Lower of two parallel body plates of a survey drone. Positions in mm from the centre, x aft, y right.

- Four arm blocks, 40 wide, on the 45° lines. Along each line: M3 screws at 152.5 and 174.5, 3 mm dowels at 163.5, all ±15.5 across. A step in the block starts at 180.
- Legs: M3 at (±48, ±94) and (±48, ±118); 3 mm dowels at (±48, ±106).
- Spacers, M3: (-195, ±30), (-155, ±66), (176, ±70), (227, ±32), (160, ±7.5), (204, ±7.5).
- Board posts, M3: (110, ±45), (146, ±21), (-144, ±40), (-88, ±40).
- Damper necks, 6 mm, groove 2 mm long: (-52, ±22), (36, ±22).
- Camera housing, M3 from below, no spanner above: (±40, ±51).
- 6.5 mm holes: (143, ±70), (-164, 28).
- Bushed lead slots, 14 x 7, long side across: (-64, 0), (168, -52).
- Arms lift 65 N, 550 out; legs land with 177 N, 252 out. Outdoor use. 50 a year.

Everything stands on this plate, so the holes decide it. I laser-cut it from 2 mm 6061-T6, which also fits the dampers' 2 mm grooves, and anodise it against weather.

The outline is a tapered hull, 438 mm long and 252 mm wide, that encloses the spacers. Square ears, 42 mm wide, reach 179 mm along the 45° lines. They support each arm block over its full width and stop 1 mm short of its step.

Screw holes are 3.4 mm. The dowel holes are reamed to 3.05 mm, so the dowels, not the screws, set where arms and legs stand.

The camera housing's screws have no spanner above them, so those four holes are drilled 4.2 mm for steel clinch nuts. This alloy is soft enough for the nuts to bite. They sit on the upper face, and each screw pulls its nut tighter onto the sheet.

The model, in CadQuery:

```python
"""Bottom plate."""

import cadquery as cq

ARM_ANGLES = {"front left": 225, "rear left": 315, "rear right": 45, "front right": 135}
M3_CLEAR = 3.4
DOWEL_SLIP = 3.05
CLINCH_HOLE = 4.2
PLATE = 2
NOSE_X, TAIL_X, SIDE_Y = -203, 235, 126
HULL = [(NOSE_X, 40), (-124.5, 99), (-98, SIDE_Y), (101, SIDE_Y), (TAIL_X, 43)]  # right half
HULL_R = 8
EAR_END, EAR_WIDE, EAR_R = 179, 42, 2
LEG_SCREW_X, LEG_SCREW_Y = 48, (94, 118)
LEG_HOLES = [(i * LEG_SCREW_X, j * y) for j in (1, -1) for i in (1, -1) for y in LEG_SCREW_Y]
LEG_BLOCKS = [(i * LEG_SCREW_X, j * sum(LEG_SCREW_Y) / 2) for j in (1, -1) for i in (1, -1)]
END_SPACERS = [(x, j * y) for x, y in [(-195, 30), (-155, 66), (176, 70), (227, 32)] for j in (1, -1)]
ROOT_SCREWS = [(x, y) for x in (152.5, 174.5) for y in (15.5, -15.5)]
ROOT_POCKET_X = 163.5
ROOT_DOWELS = [(ROOT_POCKET_X, y) for _, y in ROOT_SCREWS[:2]]
LEAD_SLOT = (14, 7)
MAST_X = 182
POST = 25
ANGLE_HOLE = 9.5
ANGLE_Y = 7.5
WHIP_AT = (143, 70)
SMA_HOLE = 6.5
RECEIVER_HOLE_AT = (168, -52)
BELLY_SCREWS = [(i * 40, j * 51) for i in (1, -1) for j in (1, -1)]
CAMERA_SLOT_X = -64
TRAY_BALL = (11, 10, 6)
PILOT_X = -8
TRAY_DAMPERS = [(i * 44, j * 22) for i in (1, -1) for j in (1, -1)]
PDB_X = 114
PDB_HOLES = [(x, j * y) for x, y in ((-4, 45), (32, 21)) for j in (1, -1)]
REGULATOR_X = -116
REGULATOR_HOLES = [(i * 28, j * 40) for i in (1, -1) for j in (1, -1)]
BUZZER_AT = (-164, 28)
ARM_TURNS = [cq.Location((0, 0, 0), (0, 0, 1), a) for a in ARM_ANGLES.values()]
ROOT_HOLES, ROOT_DOWEL_HOLES = (
    [(turn * cq.Location((x, y, 0))).toTuple()[0][:2] for turn in ARM_TURNS for x, y in pattern]
    for pattern in (ROOT_SCREWS, ROOT_DOWELS)
)
DOWEL_HOLES = ROOT_DOWEL_HOLES + LEG_BLOCKS
FRAME_HOLES = ROOT_HOLES + LEG_HOLES + END_SPACERS
POST_HOLES = [(PDB_X + x, y) for x, y in PDB_HOLES] + [(REGULATOR_X + x, y) for x, y in REGULATOR_HOLES]
ANGLE_HOLES = [(MAST_X + i * (POST / 2 + ANGLE_HOLE), j * ANGLE_Y) for i in (1, -1) for j in (1, -1)]
WHIP_HOLES = [(WHIP_AT[0], j * WHIP_AT[1]) for j in (-1, 1)]
BALL_HOLES = [(PILOT_X + x, y) for x, y in TRAY_DAMPERS]

hull = (
    cq.Workplane("XY")
    .polyline([(x, -y) for x, y in HULL] + HULL[::-1])
    .close()
    .extrude(PLATE)
    .edges("|Z and (<X or >X)")
    .fillet(HULL_R)
)

ears = (
    cq.Workplane("XY")
    .polarArray(EAR_END - EAR_WIDE / 2, 45, 360, 4)
    .rect(EAR_WIDE, EAR_WIDE)
    .extrude(PLATE)
)

plate = (
    hull.union(ears)
    .edges("|Z")
    .filter(lambda e: NOSE_X + 2 * HULL_R < e.Center().x < TAIL_X - 2 * HULL_R)
    .fillet(EAR_R)
)

result = (
    plate.faces(">Z")
    .workplane(origin=(0, 0, 0))
    .pushPoints([(CAMERA_SLOT_X, 0), RECEIVER_HOLE_AT])
    .slot2D(*LEAD_SLOT, angle=90)
    .cutThruAll()
    .pushPoints(FRAME_HOLES + ANGLE_HOLES + POST_HOLES)
    .hole(M3_CLEAR)
    .pushPoints(DOWEL_HOLES)
    .hole(DOWEL_SLIP)
    .pushPoints(BALL_HOLES)
    .hole(TRAY_BALL[2])
    .pushPoints(BELLY_SCREWS)
    .hole(CLINCH_HOLE)
    .pushPoints(WHIP_HOLES + [BUZZER_AT])
    .hole(SMA_HOLE)
)
```
